- The pad keeps the rear end of a drone's battery pack pressed on its door, so that it doesn't rattle.
- It stays at the bay's flat roof when the pack is out. Roof to pack: 1.0 mm, with the pack's height good to 0.15 mm.
- Datum: the pack's centre line and its rear end. The pack is 36.8 mm wide, with edges rounded by 1.2 mm.
- Two screw wells in the roof, 3.8 mm across, lie 15.5 mm to each side of the centre line, 4 mm ahead of the pack's rear end. They must stay free.
- Spring pins already press the pack's front end, 38 mm ahead of the rear end.
- The user puts the pack in from below and takes it out by hand. 50,000 a year.

A gap of 0.85 to 1.15 mm is more than a hard rib could follow, so the pad is soft foam, 1.5 mm thick. It is squeezed by 0.35 to 0.65 mm over the pack's whole scatter and never goes loose.

It is 24 mm long across the bay. That ends 1.6 mm short of the screw wells, so the cover screws can be reached without peeling it off. Its width is 9 mm, which fits on the flat of the pack ahead of the rounded rear edge and keeps the push far from the pins at the front.

The shape is a plain rectangle, die-cut from adhesive-backed sheet. Its corners have a 1 mm radius, which peels less easily than a sharp corner.

CAD program (OpenSCAD, mm):

```openscad
// Battery pad. x runs across the bay and z up; the adhesive face is on top, at z = 1.5.
//
// The origin is the middle of the lower face, on the pack's centre line and 6 mm ahead of the pack's rear end.

$fn = 96;

BATTERY_PAD = [24, 9, 1.5];
PAD_R = 1;

module pad(size, radius) {
    linear_extrude(size[2])
        offset(r = radius)
            square([size[0] - 2 * radius, size[1] - 2 * radius], center = true);
}

pad(BATTERY_PAD, PAD_R);
```
